- Housing for a dispenser's discharge valve and three-way selector: pump to spout, pump back to bottle, or shut.
- Datum: selector axis at port level.
- Pump side: two sockets, discharge level with the datum and return 12 mm below. Each has a 9.6 mm gland for a 7 × 1.5 O-ring, 22 to 25.8 mm out, then a bore narrowing from 7.5 to 7.3 mm at 31 mm.
- A forked clip, gap 8.6 mm, holds the body in from 10 to 11.6 mm out.
- Selector: PTFE cone, 1:8, 9.5 mm at the datum, wider above, drawn down by 30 N. Its washer bears 16.8 mm below.
- Upper socket side: 4 mm ball lifting 1 mm, spring 3.2 × 11 mm, pressed-in seat 5.4 mm across.
- Spout side: 6 mm tube, coned ferrule, M12 × 1 nut.
- 2 bar; acids, solvents; steam at 121 °C.
- 20,000 yearly.

One piece has to hold a tapered plug, a check valve and three connections, all wetted by acids and solvents. PFA resists them and can be moulded. Straight pins form the passages, about 2.4 mm at the selector.

The plug's cone must be round to seal, so the bore is moulded 0.2 mm a side small and then turned true. Its wall is 2.3 mm. The plug presses with about 0.7 MPa, which gives 0.7 × 5.25 / 2.3 = 1.6 MPa of hoop stress.

Each spigot has a 7.2 mm nose for the O-ring and a 9.4 mm shoulder behind it, leaving a gland 2.1 mm wide. At 2 bar the upper ring's area pushes outward with 0.2 × 72 = 14 N. A flange 2.2 mm thick passes this to the clip.

In the discharge chamber four ribs stand 3.55 mm apart. They guide the 3.2 mm spring and stop the ball after 1 mm, while the coils that the liquid passes through are still open.

CAD program (CadQuery, mm):

```python
"""Valve body. Origin on the plug's axis at the discharge port. The upper spigot holds the discharge valve, the lower one leads back."""

from math import radians, sin, tan
import cadquery as cq

DRAFT = 0.5
PLAY = 0.15  # a side, between mouldings
TIGHT = 0.2  # on the diameter, in moulded push fits
PORT_GAP = 12
GLAND_X = 14.2
NOSE_X = 12.7
GLAND_W = 2.1
NOSE_D, SPIGOT_D, WAIST_D = 7.2, 9.4, 8.4
CLIP_X = 28.4
VALVE_FLANGE_R = 5.7
BALL_D, SEAT_ANGLE, SEAT_MOUTH, DISCHARGE_LIFT = 4, 30, 4, 1
CHAMBER_D, CHAMBER_L, SEAT_L, WAY_D = 5.2, 16.5, 3.5, 2.4
SPRING_D = 3.2
CONE, BALL_RISE = tan(radians(SEAT_ANGLE)), BALL_D / 2 / sin(radians(SEAT_ANGLE))
DISCHARGE_BALL = SEAT_L - SEAT_MOUTH / 2 / CONE + BALL_RISE
BALL_STOP_D = 3.55  # between the ribs that stop the discharge ball
BALL_STOP = DISCHARGE_BALL + DISCHARGE_LIFT + (BALL_D**2 - BALL_STOP_D**2) ** 0.5 / 2
LEVER_X = -40
PLUG_D = 9.5
PLUG_TAPER = 1 / 8
BARREL_WALL = 2.3
BARREL_LOW = -16.8
BARREL_TOP = 8
TUBE_D = 6
NIPPLE_D = 12
NIPPLE_END = 18
TUBE_SOCKET = 9
FERRULE_D = 9
FERRULE_IN = 3.5


def spin(*points, on="XZ"):
    """Revolves an (r, z) profile about the plane's upright axis."""
    return cq.Workplane(on).polyline(points).close().revolve(360, (0, 0, 0), (0, 1, 0))


def along_x(way, z=0):
    """The plane for a profile whose axis runs along +x or -x at height z."""
    return cq.Plane(origin=(0, 0, z), xDir=(0, 1, 0), normal=(0, 0, -way))


def plug_r(z):
    return (PLUG_D + PLUG_TAPER * z) / 2


def plug_bore():
    return spin((0, BARREL_LOW), (plug_r(BARREL_LOW), BARREL_LOW), (plug_r(BARREL_TOP), BARREL_TOP), (0, BARREL_TOP))


tip, shoulder, flange = -LEVER_X - NOSE_X, -LEVER_X - GLAND_X - GLAND_W, -LEVER_X - CLIP_X + PLAY
nose, tube = NOSE_D / 2, (TUBE_D - TIGHT) / 2
spigot = [(SPIGOT_D / 2, shoulder), (nose, shoulder), (nose, tip - 0.6), (nose - 0.2, tip), (0, tip)]

body = spin((0, BARREL_LOW), (plug_r(BARREL_LOW) + BARREL_WALL, BARREL_LOW), (plug_r(BARREL_TOP) + BARREL_WALL, BARREL_TOP), (0, BARREL_TOP))
for z in (0, -PORT_GAP):
    body = body.union(
        spin((0, 0), (WAIST_D / 2, 0), (WAIST_D / 2, flange + 1), (SPIGOT_D / 2, flange + 1), *spigot, on=along_x(1, z))
    )

# the clip bears on this flange
body = body.union(
    cq.Workplane("YZ", origin=(flange, 0, -PORT_GAP / 2))
    .slot2D(PORT_GAP + 2 * VALVE_FLANGE_R, 2 * VALVE_FLANGE_R, 90)
    .extrude(2.2)
)
body = body.union(
    spin((0, 0), (WAIST_D / 2, 0), (WAIST_D / 2, TUBE_SOCKET - 1), (NIPPLE_D / 2, TUBE_SOCKET + 0.5), (NIPPLE_D / 2, NIPPLE_END),
         (0, NIPPLE_END), on=along_x(-1))
)
body = body.cut(plug_bore())
body = body.cut(
    spin((0, 0), (WAY_D / 2 - 0.1, 0), (WAY_D / 2, tip - CHAMBER_L), (SPRING_D / 2 + 0.15, tip - CHAMBER_L),
         (SPRING_D / 2 + 0.2, tip - CHAMBER_L + 2), (CHAMBER_D / 2 - 0.1, tip - CHAMBER_L + 3), (CHAMBER_D / 2, tip - SEAT_L),
         (CHAMBER_D / 2, tip), (0, tip), on=along_x(1))
)

# ribs that guide the spring and stop the ball while the coils are open
rib_l = CHAMBER_L - BALL_STOP
spread = 2 * rib_l * tan(radians(DRAFT))
rib = (
    cq.Workplane("YZ", origin=(tip - CHAMBER_L, BALL_STOP_D / 2 + 1.5 / 2, 0))
    .rect(1.5 + spread, 1 + spread)
    .extrude(rib_l, taper=DRAFT)
)
for angle in (45, 135, 225, 315):
    body = body.union(rib.rotate((0, 0, 0), (1, 0, 0), angle))

body = body.cut(spin((0, 0), (WAY_D / 2, 0), (WAY_D / 2 + 0.5, tip), (0, tip), on=along_x(1, -PORT_GAP)))
body = body.cut(
    spin((0, 0), (WAY_D / 2, 0), (WAY_D / 2 + 0.1, TUBE_SOCKET), (tube, TUBE_SOCKET), (tube, NIPPLE_END - FERRULE_IN),
         (TUBE_D / 2 + 0.4, NIPPLE_END - FERRULE_IN), (FERRULE_D / 2, NIPPLE_END), (0, NIPPLE_END), on=along_x(-1))
)

result = body
```
